The crank of a hand mincer joins the feed screw's tail to a turning grip. Datum: the shoulder on the shaft where the crank seats, z = 0, outward positive.

The tail is 15.9 mm square, its corners cut to a 19.8 mm circle, and ends at z = 15. A screw in its end has a 22 mm collar that must press on the crank and never on the tail. The shaft's bearing comes to within 1 mm behind the shoulder.

The grip is 29 mm thick. Its axle enters the crank with an 8 mm knurled shank for 10 mm, then a 6 mm tenon that is riveted over on the back, 15 mm in.

Mincing takes 9 N·m; the hand should feel at most 60 N. The grip must stay within 230 mm of the shaft. A jam brings 150 N, acting 57 mm outside the arm's middle. 20,000 a year; light-alloy castings can't be heat-treated.

Sixty newtons would need 150 mm of radius. I take 191 mm, which gives 47 N and keeps the grip's outside at 205.7 mm.

It is A356, gravity die cast with the parting through the middle of the arm; the socket is broached and the eye drilled. The arm is 11 mm thick and narrows from 17.5 to 13 mm as the bending falls. Near the hub, 150 N × 175 mm on a section modulus of about 440 mm³ gives 60 MPa in bending, and the 57 mm offset adds some twist; the alloy yields at about 90 MPa. Peaks at the hub's edges may reach an estimated 127 MPa, so it needs a load test.

The hub is 31 mm across and 16 mm thick, 1 mm longer than the tail, so the screw clamps the crank. The socket is 16 mm square with 2 mm corners. The eye's hole is 7.9 mm for the knurl, then 6 mm, countersunk at the back for the rivet. The arm is S-curved, with a 0.8 mm groove in each face.

The model, in CadQuery:

```python
"""Crank. The origin is the middle of the hub, so the shaft's shoulder lies at z = -8; z points outward."""

import math
import cadquery as cq

CRANK_R = 191
HUB_D, HUB_T, EYE_D, EYE_T = 31, 16, 18, 15
SOCKET, SOCKET_R = 16, 2  # square
ARM = ((0, 0), (28, 11), (55, 16.5), (82, 12.5), (110, 1.5), (150, -8.5), (CRANK_R, 0))  # along and aside
ARM_W, ARM_T, ARM_ROUND, ARM_BLEND = (17.5, 13), 11, 3.5, 14
ARM_RIM, GROOVE, GROOVE_DEPTH = 4.5, (0.11, 0.925), 0.8
AXLE_D = 8
TENON_D = 6
AXLE_IN, AXLE_TIGHT = 10, 0.1  # the full shank sits this deep in the crank's eye, on a knurl
AXLE_CONE = (AXLE_D - TENON_D) / 2 / math.tan(math.radians(59))  # its shoulder follows the drill's point
RIVET_D = 7.5


def turned(points, origin):
    """A solid of revolution about the upright through origin, from (along, radius) corners."""
    profile = cq.Workplane("XZ", origin=origin).polyline([(radius, along) for along, radius in points]).close()
    return profile.revolve(360, (0, 0, 0), (0, 1, 0))


def arm_sides(inset, start=0, end=1):
    """Points down the left and the right side of the arm, and the tips of its round ends."""
    middle = cq.Edge.makeSpline([cq.Vector(-aside, -along, 0) for along, aside in ARM])
    steps = [start + (end - start) * k / 8 for k in range(9)]
    rows = [
        (middle.positionAt(t), middle.tangentAt(t) * ((ARM_W[0] + (ARM_W[1] - ARM_W[0]) * t) / 2 - inset))
        for t in steps
    ]
    left, right = ([at + way.cross(cq.Vector(0, 0, side)) for at, way in rows] for side in (1, -1))
    return left, right, (rows[0][0] - rows[0][1], rows[-1][0] + rows[-1][1])


def arm_strip(inset, start=0, end=1):
    """The S of the arm from start to end of its length, with round ends and narrowed by inset a side."""
    left, right, tips = arm_sides(inset, start, end)
    return (
        cq.Workplane("XY")
        .spline(left)
        .threePointArc(tips[1], right[-1])
        .spline(right[::-1])
        .threePointArc(tips[0], left[0])
        .wire()
    )


def meeting(side, end, center, radius, blend):
    """Where on the side, near its end (0 or 1), a blend touches the round; and the blend's centre."""
    near, far = end, 0.25 + 0.5 * end
    for _ in range(50):
        t = (near + far) / 2
        at = side.positionAt(t) + side.tangentAt(t).cross(cq.Vector(0, 0, 1)) * blend
        if (at - center).Length < radius + blend:
            near = t
        else:
            far = t
    return t, at


def arm_side(points, rounds, blend):
    """One side of the arm from round to round, with its blends."""
    side = cq.Edge.makeSpline(points)
    cuts, blends = [], []
    for end, (center, radius) in enumerate(rounds):
        t, corner = meeting(side, end, center, radius, 0)
        arc = []
        if EYE_D / 4 - CRANK_R < corner.y < -HUB_D / 4:
            t, at = meeting(side, end, center, radius, blend)
            foot = side.positionAt(t)
            touch = center + (at - center) * (radius / (radius + blend))
            middle = at + ((foot - at) + (touch - at)).normalized() * blend
            ends = (foot, touch) if end else (touch, foot)
            arc = [cq.Edge.makeThreePointArc(ends[0], middle, ends[1])]
        cuts.append(side.paramAt(t))
        blends.append(arc)
    return [*blends[0], side.trim(*cuts), *blends[1]]


def arm_outline(inset):
    """The arm, blended into hub and eye; its round ends lie inside them."""
    hub, eye = (
        (cq.Vector(0, y, 0), d / 2 - 0.5 - inset) for y, d in ((0, HUB_D), (-CRANK_R, EYE_D))
    )
    left, right, _ = arm_sides(inset)
    down = arm_side(left, (hub, eye), ARM_BLEND + inset)
    up = arm_side(right[::-1], (eye, hub), ARM_BLEND + inset)
    around_eye = cq.Edge.makeThreePointArc(
        down[-1].endPoint(), eye[0] - cq.Vector(0, eye[1], 0), up[0].startPoint()
    )
    around_hub = cq.Edge.makeThreePointArc(
        up[-1].endPoint(), hub[0] + cq.Vector(0, hub[1], 0), down[0].startPoint()
    )
    return cq.Wire.assembleEdges([*down, around_eye, *up, around_hub])


def crank_blank():
    """The arm lies along -y, parted on z = 0, with a groove in each face."""
    arm = cq.Solid.makeLoft([arm_outline(0), arm_outline(0.3).moved(cq.Location((0, 0, ARM_T / 2)))], True)
    groove = cq.Solid.makeLoft(
        [
            arm_strip(ARM_RIM - side * GROOVE_DEPTH, *GROOVE)
            .val()
            .moved(cq.Location((0, 0, ARM_T / 2 + side * GROOVE_DEPTH)))
            for side in (-1, 1)
        ],
        True,
    )
    crank = cq.Workplane(obj=arm).edges(">Z").fillet(ARM_ROUND).cut(cq.Workplane(obj=groove))
    for y, d, t in ((0, HUB_D, HUB_T), (-CRANK_R, EYE_D, EYE_T)):
        boss = turned([(0, 0), (0, d / 2), (t / 2, d / 2 - 0.6), (t / 2, 0)], (0, y, 0))
        crank = crank.union(boss.edges(">Z").fillet(1.5))
    return crank.mirror("XY", union=True)


seat = (AXLE_D - AXLE_TIGHT) / 2
socket = (
    cq.Workplane("XY", origin=(0, 0, -HUB_T))
    .rect(SOCKET, SOCKET)
    .extrude(2 * HUB_T)
    .edges("|Z")
    .fillet(SOCKET_R)
)
axle = turned(
    [(0, 0), (0, seat), (-AXLE_IN, seat), (-AXLE_IN - AXLE_CONE, TENON_D / 2), (-AXLE_IN - AXLE_CONE, 0)],
    (0, -CRANK_R, EYE_T / 2),
)
rivet_side = cq.Plane(origin=(0, -CRANK_R, -EYE_T / 2), xDir=(1, 0, 0), normal=(0, 0, -1))

result = (
    crank_blank()
    .cut(socket)
    .copyWorkplane(cq.Workplane(rivet_side))
    .pushPoints([(0, 0)])
    .cskHole(TENON_D, RIVET_D, 90, EYE_T)
    .cut(axle)
)
```
